A seafloor lander's frame has an outrigger that reaches 320 mm forward from two upright posts, and this brace ties the outrigger's outer edge back to a post, holding 1.2 kN that presses down on that edge at one corner. Post and outrigger are both 60 mm square aluminium 6061 tube; measured from the post's front face and the outrigger's top face, the brace must stay within the 320 mm reach and keep clear of a Ø12 mm flooding hole in the post, 180 mm up. It spends a year in sea water at 1,100 m, where no closed space may trap air or water, and four are needed a year.

The load is small. At 45° the brace takes 1.2 × 320/273/sin 45° = 2.0 kN in tension, only 2.2 MPa in a 60 mm square tube with 4 mm walls. I keep that section because it matches the width of both neighbours.

It is sawn from 6061-T6, like the tubes it is welded to, with a mitre at each end: the foot lies flat on the outrigger and the head flat against the post. The centre line is 385 mm long. The foot ends 5 mm inside the outrigger's outer face, which leaves a ledge for the seam. The head starts 230 mm up, 44 mm above the flooding hole's edge.

Welding closes both ends, so Ø12 mm holes cross the side walls at the foot and high in the head. Their centres lie 4.5 mm from the end faces, so they break through them, and the seam must stop beside them to keep them open. The brace drains at its lowest point and vents near its highest: the top 10 mm of the head, above the vent, keeps about 2.5 cm³ of air. The sea reaches that air from below, so it is no closed space and the walls carry no pressure.

The model, in build123d:

```python
"""Front brace, drawn along x about the middle of its centre line: the foot is at -x, the head at +x. In the frame it is tilted up by 45 degrees, which sets the foot level and the head upright."""

import math
from collections import namedtuple
from build123d import *

UP = (Align.CENTER, Align.CENTER, Align.MIN)
Drilled = namedtuple("Drilled", "at along d depth tap pitch tap_depth ream flat sink", defaults=(0, 0, 0, 0, False, 0))


def sin(degrees):
    return math.sin(math.radians(degrees))


def cos(degrees):
    return math.cos(math.radians(degrees))


def tan(degrees):
    return math.tan(math.radians(degrees))


TUBE, TUBE_WALL = 60, 4  # square tube
FRONT_OUT = 320
FRONT_SLOPE = 45
BRACE_INSET = 5
DRAIN_D = 12
DRAIN_IN = 0.375


def drill(holes):
    """Cuts drilled, tapped, reamed and countersunk holes into the part that is being built."""
    for hole in holes:
        with Locations(Plane(hole.at, z_dir=hole.along)):
            Cylinder((hole.ream or hole.d) / 2, hole.depth, align=UP, mode=Mode.SUBTRACT)
            if hole.tap:
                Cylinder(hole.tap / 2, hole.tap_depth, align=UP, mode=Mode.SUBTRACT)
            if hole.sink:
                Cone(hole.sink / 2, hole.d / 2, (hole.sink - hole.d) / 2, align=UP, mode=Mode.SUBTRACT)


def box_tube(length, holes=(), width=TUBE, height=TUBE, wall=TUBE_WALL):
    """A sawn length of rectangular tube, centred, along x."""
    with BuildPart() as tube:
        with BuildSketch(Plane.YZ):
            Rectangle(width, height)
            Rectangle(width - 2 * wall, height - 2 * wall, mode=Mode.SUBTRACT)
        extrude(amount=length / 2, both=True)
        drill(holes)
    return tube.part


def drain_holes(spots, d=DRAIN_D, width=TUBE):
    """Holes through both side walls of a tube, at each (x, z)."""
    return [Drilled((x, -width / 2, z), (0, 1, 0), d, width + 6) for x, z in spots]


def brace_run(reach, slope):
    """From the post to the foot of a brace's centre line."""
    return reach - BRACE_INSET - TUBE / 2 / sin(slope)


def brace_holes(reach, slope):
    """The drain lies in the middle of the level foot, and the vent high in the upright head."""
    half, inset, high = brace_run(reach, slope) / cos(slope) / 2, DRAIN_IN * DRAIN_D, TUBE / 2 - DRAIN_D
    return drain_holes([(inset / sin(slope) - half, 0), (half + high * tan(slope) - inset / cos(slope), high)])


reach = FRONT_OUT
slope = FRONT_SLOPE

length = brace_run(reach, slope) / cos(slope)
with BuildPart() as piece:
    add(box_tube(length + 4 * TUBE, brace_holes(reach, slope)))
    split(bisect_by=Plane((-length / 2, 0, 0), z_dir=(sin(slope), 0, cos(slope))), keep=Keep.TOP)
    split(bisect_by=Plane((length / 2, 0, 0), z_dir=(-cos(slope), 0, sin(slope))), keep=Keep.TOP)

result = piece.part
```
